Each aerial socket on a survey boat's deck has to be sealed against spray and short dips, to IP67. The socket has a flange 25.4 mm square and 2 mm thick. Measured from its centre, four M3 screws stand at the corners of an 18.2 mm square, and the deck has a 12 mm hole for the socket's tail and 3.4 mm holes for the screws. The deck there is flat ASA with a metal plate behind it. The heaviest aerial stands on a spring foot; in a 3 g shock it rocks the flange with about 0.65 N m. Sun and frost reach the joint. Three sockets a boat make 600 seals a year.

The flange is small and four screws press it hard, so I use solid silicone sheet. A sponge would let the socket rock under the aerial. Silicone also bears sun and frost. The shape is flat, so it is cut by laser, with no die to pay for.

It is 1 mm thick and squeezed to about 0.8 mm. The outline is 26.4 mm square, which shows 0.5 mm all round the flange: a misplaced gasket is seen at once, and the flange's edge always has rubber under it. The 12 mm bore and the 3.4 mm screw holes match the deck's. That leaves 5 mm of rubber between bore and screws, and 2.4 mm from each screw hole to the outer edge.

CAD program (build123d, mm):

```python
"""Coax gasket."""

from build123d import *

GASKET_T = 1
COAX_FLANGE = 25.4
COAX_HOLES = 18.2
COAX_HOLE = 12


def corners_of(x, y):
    return [(-x, -y), (x, -y), (x, y), (-x, y)]


COAX_SCREWS = corners_of(COAX_HOLES / 2, COAX_HOLES / 2)
side = COAX_FLANGE + 1
thickness = GASKET_T
bore = COAX_HOLE
screws = COAX_SCREWS
hole = 3.4

with BuildPart() as plate:
    with BuildSketch():
        RectangleRounded(side, side, 3)
        Circle(bore / 2, mode=Mode.SUBTRACT)
        with Locations(*screws):
            Circle(hole / 2, mode=Mode.SUBTRACT)
    extrude(amount=thickness)

result = plate.part
```
